Frame and upper grip of a pair of locking pliers. Datum D is the jaw pivot in its top position; x runs to the tail, y up, in mm.

- Fixed jaw: round-backed tang 11.6 thick, held by flush rivets at (-15.5, 5.5) and (-44.5, 7.5), in holes of 4.7 and 4.2.
- Pivot pin: 5.9 diameter. It seats in four places, 9.8 apart, on a line from D running 81° below the rearward horizontal. A thumb moves it between them; load must not.
- Adjuster on the axis y = 1.5: a 17 diameter wheel, 19.9 long, and a 1.5 flange behind it whose rear face is at x = 74 and whose foot is at y = -5.9. Fingers must reach the wheel.
- Nut: 11.6 wide with a round top, slides on that axis from x = 87 to 158 and must not turn.
- Spring anchor pin: 4 diameter, at (42.5, -6).
- Loads: 6.2 kN forward and down from the pivot; 4.1 kN rearward with 2.7 kN upward from the nut.
- The front must enter a 20 mm gap.
- Damp, gritty use; 50,000 a year.

The tang and the nut both want a 12 mm channel with a round back, so one folded sheet can hold the jaw, guide the nut and form the grip. With 3 mm walls it is 18 mm wide and enters the 20 mm gap. I blank and press it from 16MnCr5, case-harden it for the pin's bearing and chrome it against damp.

Each cheek gets a 6.3 mm lane with four 6.1 mm notches in its front edge. They open rearward and 25° up, so the load pushes the pin in. About 3.3 mm of metal stands between notches.

The window is 21.5 mm long, which leaves the wheel and flange 0.1 mm of end play. Its sills are 11 mm deep. Alone they would be overstressed in bending, so the window must close on the wheel early; its ends are ground after hardening. The rivet holes are countersunk to keep the sides flush.

CAD program (FreeCAD, mm):

```python
"""Fixed handle."""

import math

import FreeCAD as App
import Part
from FreeCAD import Vector

TANG_AT, NOSE_AT = (-15.5, 5.5), (-44.5, 7.5)
ANCHOR_AT = (42.5, -6)
SCREW_Y = 1.5
BODY_IN, BODY_SHEET, BODY_DEPTH = 12, 3, -56
BODY_W = BODY_IN + 2 * BODY_SHEET
BODY_SPINE = [(-86, -3.4, 0), (-14, 13.1, 104), (58, SCREW_Y, 180), (171, SCREW_Y, 0)]
BODY_SIDE = [(-57, 17, 0), (-53.7, 4.2, 4), (-37, 1.8, 80), (-15.8, -3.7, 14), (-10.5, -16, 30), (-4, -40.5, 10),
             (21, -31, 10), (23, -17, 6.5), (89, -17, 40), (168, -4, 7), (168, 25, 0), (-57, 25, 0)]
WINDOW_FRONT, WINDOW_REAR, WINDOW_SILL, WINDOW_R = 52.5, 74, -6, 1
NOTCHES, NOTCH_PITCH, NOTCH_W, NOTCH_DEPTH, LANE_W = 4, 9.8, 6.1, 4.1, 6.3
SLOT_ANGLE, NOTCH_ANGLE = -81, 25
SLOT_WAY = Vector(math.cos(math.radians(SLOT_ANGLE)), math.sin(math.radians(SLOT_ANGLE)))
# out of a notch: its spring and the clamping load drive the pin the other way
NOTCH_WAY = Vector(math.cos(math.radians(NOTCH_ANGLE)), math.sin(math.radians(NOTCH_ANGLE)))
TANG_HOLE = 4.7
NOSE_HOLE = 4.2
TANG_SINK, NOSE_SINK = 6.1, 7.4  # countersinks; the one at the nose runs out on the round back
JAW_RIVETS = [(TANG_AT, TANG_HOLE, TANG_SINK), (NOSE_AT, NOSE_HOLE, NOSE_SINK)]
ANCHOR_D = 4
BOTH_SIDES = (1, -1)


def outline(corners):
    """An open line through the corners (x, y, radius), which starts at a sharp one."""
    edges = []
    point = Vector(*corners[0][:2])
    for before, (x, y, radius), after in zip(corners, corners[1:], corners[2:] + corners[:1]):
        corner = Vector(x, y)
        if radius == 0:
            edges.append(Part.makeLine(point, corner))
            point = corner
            continue
        back = (Vector(*before[:2]) - corner).normalize()
        ahead = (Vector(*after[:2]) - corner).normalize()
        half = back.getAngle(ahead) / 2
        reach = radius / math.tan(half)
        start, end = corner + back * reach, corner + ahead * reach
        middle = corner + (back + ahead).normalize() * (radius / math.sin(half) - radius)
        edges += [Part.makeLine(point, start), Part.Arc(start, middle, end).toShape()]
        point = end
    return Part.Wire(edges)


def extrude_both(wire, length):
    """The flat wire's area, extruded by the length to each side of the XY plane."""
    return Part.Face(wire).translated(Vector(0, 0, -length)).extrude(Vector(0, 0, 2 * length))


def upright_edges(shape):
    """The edges that run through the whole body along Z."""
    return [e for e in shape.Edges if e.BoundBox.ZLength > BODY_W]


def trough(spine, width, depth):
    """A round-backed body along the spine, whose flat sides reach depth up (+) or down (-) from it."""
    start = Vector(*spine[0][:2])
    ahead = (Vector(*spine[1][:2]) - start).normalize()
    up = Vector(-ahead.y, ahead.x)
    left, right = start + Vector(0, 0, width / 2), start - Vector(0, 0, width / 2)
    back = start + up * math.copysign(width / 2, -depth)
    reach = up * depth
    section = Part.Wire([
        Part.makeLine(left + reach, left),
        Part.Arc(left, back, right).toShape(),
        Part.makeLine(right, right + reach),
        Part.makeLine(right + reach, left + reach),
    ])
    return outline(spine).makePipeShell([section], True, False)


def channel(spine, side, width, sheet, depth):
    """Sheet folded round the spine and trimmed to its side outline."""
    closing = Part.makeLine(Vector(*side[-1][:2]), Vector(*side[0][:2]))
    trim = Part.Wire(outline(side).Edges + [closing])
    return (
        trough(spine, width, depth)
        .cut(trough(spine, width - 2 * sheet, depth * 1.1))
        .common(extrude_both(trim, width))
    )


def slot(start, end, width):
    """A round-ended slot through the body, with its end arcs centred on start and end."""
    along = (end - start).normalize() * (width / 2)
    across = Vector(-along.y, along.x)
    wire = Part.Wire([
        Part.makeLine(start + across, end + across),
        Part.Arc(end + across, end + along, end - across).toShape(),
        Part.makeLine(end - across, start - across),
        Part.Arc(start - across, start - along, start + across).toShape(),
    ])
    return extrude_both(wire, BODY_W)


def slot_cutter():
    """The cheek's slot: a lane that the pivot slides along, and the notches that it seats in."""
    lane = NOTCH_WAY * NOTCH_DEPTH
    seats = [SLOT_WAY * (NOTCH_PITCH * k) for k in range(NOTCHES)]
    notches = [slot(seat, seat + lane, NOTCH_W) for seat in seats]
    lane_front = lane - Vector(-SLOT_WAY.y, SLOT_WAY.x) * (LANE_W / 2)
    cutter = slot(lane, lane + seats[-1], LANE_W).multiFuse(notches).removeSplitter()
    corners = [
        e for e in upright_edges(cutter)
        if abs((e.CenterOfMass - lane_front).cross(SLOT_WAY).z) < 0.01
    ]
    return cutter.makeFillet(1.2, corners)


window = Part.makeBox(
    WINDOW_REAR - WINDOW_FRONT, 2 * BODY_W, 2 * BODY_W, Vector(WINDOW_FRONT, WINDOW_SILL, -BODY_W)
)
window = window.makeFillet(WINDOW_R, upright_edges(window))
anchor = Part.makeCylinder(ANCHOR_D / 2, 2 * BODY_W, Vector(*ANCHOR_AT, -BODY_W))

handle = (
    channel(BODY_SPINE, BODY_SIDE, BODY_W, BODY_SHEET, BODY_DEPTH)
    .cut(slot_cutter())
    .cut(window)
    .cut(anchor)
)
for at, hole, sink in JAW_RIVETS:
    for side in BOTH_SIDES:
        cheek = Vector(*at, side * BODY_W / 2)
        inward = Vector(0, 0, -side)
        handle = handle.cut(Part.makeCylinder(hole / 2, BODY_W / 2, cheek, inward))
        handle = handle.cut(Part.makeCone(sink / 2, 0, sink / 2, cheek, inward))

result = handle.removeSplitter()
Part.show(result)
```
